Design the link between a gearbox spindle and an extruder screw, in line with each other. All lengths run forwards from the spindle's shoulder.

The spindle's nose is 14 mm in diameter and 20 mm long. A soft 3 mm cross pin at 10 mm joins it to your part. The pin is the overload fuse and must be replaceable with a punch from the side. The screw ends at 37 mm in a tang, 7.6 mm thick with flats 13 mm long, on a 12 mm shank. The screw may float 2 mm forwards, may sit slightly out of line, and must never push on the spindle.

Torque is 14 N m at 277 rpm; the pin shears at 35 N m. There is room for 42 mm diameter and up to 50 mm forwards. Quantity: 1,000 a year.

The coupling has to outlast its pin. At 35 N m each end of the pin presses with about 1.9 kN on a 4 mm wall, or 160 MPa, which quenched and tempered 42CrMo4 takes without the holes growing oval. It is turned from 22 mm bar, 49 mm long, then cross drilled and slotted.

The front slot is 8 mm wide, which gives the tang 0.4 mm of play for misalignment. It is 13 mm deep, so its floor stays 1 mm clear of the tang and no thrust passes. With the screw floated 2 mm forwards, 10 mm of tang still engage.

The rear bore is 14 mm wide and 26 mm deep; the nose fills 20 mm of it. Between the drill's point and the slot 5.8 mm of solid metal remain. The pin hole is 0.02 mm tight, so the pin stays in without a clip and still punches out.

The part in CadQuery (millimetres):

```python
"""Coupling.

z = 0 is the slotted front end, and z runs back to the spindle's shoulder at z = 49.
X_COUPLING and X_SHEAR are places along the whole tool; only their difference counts here.
"""

import cadquery as cq

X_COUPLING = 276
COUPLING_D = 22
COUPLING_L = 49
SLOT = 8
SLOT_L = 13
SPINDLE_D = 14
COUPLING_DEEP = 26
SHEAR_D, X_SHEAR = 3, 315  # a soft pin drives the coupling, and shears at about 35 N m if the rubber is cold
PRESS = 0.02


def drilled(d, depth):
    """A blind hole from the origin down along z, with the drill's point."""
    return (
        cq.Workplane("XZ")
        .polyline([(0, 0), (d / 2, 0), (d / 2, -depth), (0, -depth - 0.3 * d)])
        .close()
        .revolve(360, (0, 0, 0), (0, 1, 0))
    )


coupling = (
    cq.Workplane("XY")
    .circle(COUPLING_D / 2)
    .extrude(COUPLING_L)
    .faces("<Z or >Z")
    .edges()
    .chamfer(0.5)
)
coupling = coupling.cut(drilled(SPINDLE_D, COUPLING_DEEP).translate((0, 0, COUPLING_L)))

shear_hole = (
    cq.Workplane("XZ")
    .center(0, X_SHEAR - X_COUPLING)
    .circle((SHEAR_D - PRESS) / 2)
    .extrude(COUPLING_D, both=True)
)
slot = cq.Workplane("XY").box(SLOT, 2 * COUPLING_D, SLOT_L, centered=(True, True, False))

result = coupling.cut(shear_hole).cut(slot)
```
